In a robot's elbow, a motor pinion of module 2 with 35 teeth drives a hollow shaft 100 mm away; the gear on that shaft is wanted, 2,000 a year. The shaft is 32 mm in diameter with a 6 × 16 mm key. Along it, a circlip and the inner ring of a sealed 35 × 47 mm bearing stand 21 mm apart and hold the gear. The pinion's teeth begin 2 mm before the circlip's face and end 18 mm past it. The end of another shaft, 55 mm across and turning at its own speed, lies level with the bearing's near face. Peak torque is 25 N·m in both directions, at up to 1,760 rpm, in grease.

Centre distance and pinion leave no choice of ratio: 2 × 100 / 2 − 35 = 65 teeth, 134 mm over the tips.

The teeth are 16 mm wide. They carry 25 / 0.065 = 385 N, which is light, but they run at 12 m/s and reverse constantly, so wear decides the material: 16MnCr5, case-hardened. The bore is ground after hardening to run true. At this speed the flanks need grinding too.

A 41 mm hub fills the last 5 mm to the bearing. It holds the toothed disc clear of the neighbouring shaft's end, but at that size it is too large for the bearing: its chamfered face would be 40 mm across and the inner ring is about 39 mm, so it would reach over the seal, which turns with the outer ring. The hub's last 1 mm is therefore turned down to 37.5 mm. The keyway, which reaches 18.8 mm from the axis, opens there as a slot; the key ends 2 mm short of it. The keyway is broached straight through. The key's side sees 1,560 N on 25 mm², or 62 MPa. The disc stays solid, so turning, broaching and hobbing shape the whole gear; hardening and the grinding of bore and flanks follow.

The model, in CadQuery:

```python
"""J5 gear. z runs along the shaft: the circlip's face lies at z = 204, the bearing's near face at z = 225."""

import math
import cadquery as cq

KEYS = {4: (4, 2.5), 5: (5, 3), 6: (6, 3.5), 8: (7, 4), 10: (8, 5)}  # DIN 6885, by width: height, depth in the shaft
LEAD = 0.5
BACKLASH = 0.08
J5_GEAR = (2, 65, 204, 220)  # module, teeth, start and end of the teeth along the axis
J4_TUBE = (225, 1020)
J5_KEY = (32, 6)  # shaft, width


def polar(r, angle):
    return r * math.cos(math.radians(angle)), r * math.sin(math.radians(angle))


def keyway_reach(d, width):
    return d / 2 + KEYS[width][0] - KEYS[width][1] + 0.3


def keyway(d, width, z0, z1):
    return cq.Workplane("XY", origin=(0, 0, z0)).box(
        keyway_reach(d, width), width, z1 - z0, centered=(False, True, False)
    )


def flank(module, teeth, count):
    """Radius and half angle of an involute tooth of 20 degrees, from root to tip."""
    pitch_r = module * teeth / 2
    base_r = pitch_r * math.cos(math.radians(20))

    def involute(r):
        pressure = math.acos(min(1, base_r / r))
        return math.tan(pressure) - pressure

    radii = [pitch_r + module * (2.25 * k / (count - 1) - 1.25) for k in range(count)]
    return [(r, math.degrees((math.pi * module / 2 - BACKLASH) / (2 * pitch_r) + involute(pitch_r) - involute(r))) for r in radii]


def spur_gaps(module, teeth, start, end):
    """The gaps to cut from a blank; a tooth lies on +x. At up to 12 m/s the hardened flanks need grinding to ISO 1328 grade 6, at a gear maker's:
    the shop has no gear grinder, so its own work ends with the ground bore."""
    side = [polar(r, 180 / teeth - half) for r, half in flank(module, teeth, 5)]
    other = [(x, -y) for x, y in side]
    gap = (
        cq.Workplane("XY", origin=(0, 0, start))
        .moveTo(*side[0])
        .spline(side[1:], includeCurrent=True)
        .lineTo(side[-1][0] + 1, side[-1][1])
        .lineTo(other[-1][0] + 1, other[-1][1])
        .lineTo(*other[-1])
        .spline(other[-2::-1], includeCurrent=True)
        .close()
        .extrude(end - start)
        .val()
    )
    return (
        cq.Workplane("XY")
        .polarArray(0, 180 / teeth, 360, teeth)
        .eachpoint(lambda place: gap.moved(place))
    )


def tip_d(module, teeth):
    return module * (teeth + 2)


J5_HUB_END = J4_TUBE[0]
module, teeth, start, end = J5_GEAR
shaft, width = J5_KEY

wheel = (
    cq.Workplane("XY", origin=(0, 0, start))
    .circle(tip_d(module, teeth) / 2)
    .extrude(end - start)
    .edges("%CIRCLE")
    .chamfer(LEAD)
    .faces(">Z")
    .workplane()
    .circle(41 / 2)
    .extrude(J5_HUB_END - 1 - end)
    # The hub's end is smaller, so that it touches the bearing's inner ring and not the seal
    .faces(">Z")
    .workplane()
    .circle(37.5 / 2)
    .extrude(1)
    .faces(">Z")
    .workplane()
    .hole(shaft)
    # Lead-in at both ends of the bore
    .edges(cq.selectors.RadiusNthSelector(0))
    .chamfer(LEAD)
)

wheel = wheel.cut(spur_gaps(module, teeth, start, end))
wheel = wheel.cut(keyway(shaft, width, start, J5_HUB_END))

result = wheel
```
